- Holds a ceramic sensor carrier down against gas pressure and supports a small circuit board.
- Datum: the centre of the carrier's top face. The carrier is 28 x 12 mm.
- Gas at 10 bar acts under the carrier on 217 mm², so it pushes up with 217 N, spread over a strip 9.3 mm wide.
- Four pins, 0.5 mm thick, rise from the carrier at x = -8 mm, y = ±1 and ±3 mm, and must not be touched. They are 6.6 mm long; the 1.6 mm board lies on this part and needs 1 mm of pin above it for soldering.
- M3 screws pass from the board to the block at (±12, ±8.5) mm.
- Room: 17 mm toward -x, 13 mm to each side.
- Outside the gas; 2,000 a year.

The pins leave 4 mm between carrier and board, and I use all of it for stiffness, since the ceramic needs an even backing. Across the pin window the plate bends under about 108 N x 6.2 mm on a section of 27.5 x 4²/6 mm³, which gives roughly 9 MPa.

That is a flat plate with holes, so it is laser-cut from 4 mm aluminium 5052-H32. The four 3.2 mm screw holes are smaller than the plate is thick and are drilled in a jig. The outline is 32 x 24 mm, with 1.9 mm or more of metal outside each screw hole.

One window of 4.5 x 10 mm clears all four pins, by 2 mm at the sides and 1.75 mm at the ends. Four separate holes would stand only 2 mm apart.

CAD program (build123d, mm):

```python
"""Sensor clamp."""

from build123d import *

SENSOR_L = 32
SENSOR_W = 24
SENSOR_R = 2
CLAMP_T = 4
WINDOW = (4.5, 10)
SENSOR_SCREWS = [(x, y) for x in (-12, 12) for y in (-8.5, 8.5)]
CHIP_PIN_X = -8
PCB_HOLE = 3.2
CUT = Mode.SUBTRACT


def sensor_plate(thickness):
    with BuildPart() as plate:
        with BuildSketch():
            RectangleRounded(SENSOR_L, SENSOR_W, SENSOR_R)
            with Locations(*SENSOR_SCREWS):
                Circle(PCB_HOLE / 2, mode=CUT)
        extrude(amount=thickness)
    return plate.part


with BuildPart() as clamp:
    add(sensor_plate(CLAMP_T))
    with BuildSketch(), Locations((CHIP_PIN_X, 0)):
        RectangleRounded(*WINDOW, SENSOR_R)
    extrude(amount=CLAMP_T, mode=CUT)

result = clamp.part
```
